To free a transceiver plug from its cage, this part must lift two spring flaps 0.8 mm, flush with the plug's sides, within a 2 mm rearward stroke. The plug is 18.35 mm wide and 73 long, with side recesses 0.56 deep (1.26 at the flaps) from 1.35 to 7.55 above its underside; measured from the nose, the flaps end at 33.8, slots 2.8 to 5.9 up run forward from there to 31.5, the rear deck lies 10.14 high behind a step at 65.4 that stops the forward motion, the recesses there run up to the deck, whose side edges are chamfered by 0.7, and fixed ribs at 61.7, from 8.0 off centre outwards, stop the rearward one. Two 1.6 mm springs, in pockets open to the sides that start at 58.7, reach in to 6.2 off centre and lie 1.35 to 3.15 up, push it forward from 59.7 (7.1 off centre, 2.25 up) with 2 to 4.3 N each, and a plastic handle, moulded on from 73.9 with legs 7.5 to 9.3 off centre, pulls with up to 30 N; 100,000 a year, used indoors.

Both flaps must rise together, so I join two arms by a bridge across the rear deck, all in one strip. It is stainless 304, 0.46 mm thick, which leaves 0.1 in the recesses. A progressive die suits the number.

Each arm dips 0.8 mm where the flap rests. In front of the dip a 30° cam rises back to flush in 0.8/tan 30° = 1.4 mm, inside the 2 mm stroke.

A lug 1.5 mm high folds inwards from each arm. The spring pushes on its rear face, and the same face meets the rib at full stroke.

Behind the plug the arms step in by 0.52 mm and end in ears, so the handle's plastic covers both faces. Two 1.4 mm holes key each ear. The lugs' bends work hardest: (4.3 × 1.85 + 10.7 × 0.8)/(1.5 × 0.46²/6) = 312 MPa from spring and rib, so the strip is half-hard.

The part in CadQuery (millimetres):

```python
"""Latch slider."""

import cadquery as cq
from math import radians, tan

WIDTH = 18.35
HALF = WIDTH / 2
STOP_X = 4.2
LATCH_X = STOP_X + 29.6
LENGTH = 73
PLAY = 0.1
HUMP_Z = 10.9
STRIP = 0.46
BEND_R = 0.46
U_BEND_R = 0.7
CORNER_R = 0.25
ARM_Y, ARM_Z0, ARM_Z1 = HALF - STRIP / 2, 1.45, 7.45
BRIDGE_X, BRIDGE_Z = 65.4, 10.7
DIP_X, DIP, ARM_TIP = 42, 0.8, LATCH_X + 0.5
CAM_X, CAM_FOOT, CAM_ANGLE, CAM_Z0, CAM_Z1 = 31.6, LATCH_X - 0.1, 30, 2.9, 5.8
LUG_X, LUG_Y, LUG_H, NOTCH_X = 59.5, 6.5, 1.5, 56.85
LUG_SLIT = 0.6  # room for the punch above the spring lug
JOG_X, JOG_L, JOG = 73.45, 0.75, 0.52
EAR_END, EAR_Z0, EAR_Z1, EAR_HOLE = 79, 2.4, 7.8, 1.4
EAR_HOLES = [(76.9, 3.9), (76.9, 6.3)]
ARM_LINE = [(CAM_X, ARM_Y), (CAM_FOOT - DIP / tan(radians(CAM_ANGLE)), ARM_Y), (CAM_FOOT, ARM_Y - DIP), (DIP_X, ARM_Y), (JOG_X, ARM_Y), (JOG_X + JOG_L, ARM_Y - JOG), (EAR_END, ARM_Y - JOG)]
LUG_ROOT = LUG_X + BEND_R + STRIP / 2 + 0.3
LUG_LINE = [(LUG_X, LUG_Y), (LUG_X, ARM_Y), (LUG_ROOT, ARM_Y)]
BRIDGE_LINE = [(-ARM_Y, ARM_Z1), (-ARM_Y, BRIDGE_Z - STRIP / 2), (ARM_Y, BRIDGE_Z - STRIP / 2), (ARM_Y, ARM_Z1)]
KNEE_Z = BRIDGE_Z - STRIP - U_BEND_R


def bent_strip(plane, line, thickness, radius, width):
    """Strip along a middle line, with bends of that inside radius."""
    strip = plane
    # up the left side of the line, then back along the other side
    for path, go in ((line, cq.Workplane.moveTo), (line[::-1], cq.Workplane.lineTo)):
        points = [cq.Vector(*p) for p in path]
        ahead = [(b - a).normalized() for a, b in zip(points, points[1:])]
        left = [cq.Vector(-d.y, d.x) * (thickness / 2) for d in ahead]
        start, end = points[0] + left[0], points[-1] + left[-1]
        strip = go(strip, start.x, start.y)
        for i in range(1, len(points) - 1):
            reach = (radius + thickness / 2) * tan(ahead[i - 1].getAngle(ahead[i]) / 2)
            bend0 = points[i] - ahead[i - 1] * reach + left[i - 1]
            bend1 = points[i] + ahead[i] * reach + left[i]
            strip = strip.lineTo(bend0.x, bend0.y).tangentArcPoint((bend1.x, bend1.y), relative=False)
        strip = strip.lineTo(end.x, end.y)
    return strip.close().extrude(width)


side = (
    cq.Workplane("XZ")
    .polyline([
        (CAM_X, CAM_Z0), (ARM_TIP, CAM_Z0), (ARM_TIP, ARM_Z0), (NOTCH_X, ARM_Z0), (NOTCH_X, ARM_Z0 + LUG_H + LUG_SLIT),
        (LUG_ROOT, ARM_Z0 + LUG_H + LUG_SLIT), (LUG_ROOT, ARM_Z0), (LENGTH, ARM_Z0), (LENGTH, EAR_Z0), (EAR_END, EAR_Z0), (EAR_END, EAR_Z1),
        (LENGTH, EAR_Z1), (LENGTH, KNEE_Z), (BRIDGE_X, KNEE_Z), (BRIDGE_X, ARM_Z1), (ARM_TIP, ARM_Z1), (ARM_TIP, CAM_Z1), (CAM_X, CAM_Z1),
    ])
    .close()
    .extrude(-HALF)
    .edges("|Y")
    .filter(lambda e: abs(e.Center().x - LUG_ROOT) > PLAY)
    .fillet(CORNER_R)
    .cut(cq.Workplane("XZ").pushPoints(EAR_HOLES).circle(EAR_HOLE / 2).extrude(-HALF))
)

slider = (
    bent_strip(cq.Workplane("XY"), ARM_LINE, STRIP, BEND_R, HUMP_Z)
    .intersect(side)
    .union(bent_strip(cq.Workplane("XY", origin=(0, 0, ARM_Z0)), LUG_LINE, STRIP, BEND_R, LUG_H))
    .mirror("XZ", union=True)
    .union(bent_strip(cq.Workplane("YZ", origin=(BRIDGE_X, 0, 0)), BRIDGE_LINE, STRIP, U_BEND_R, LENGTH - BRIDGE_X))
)

result = slider
```
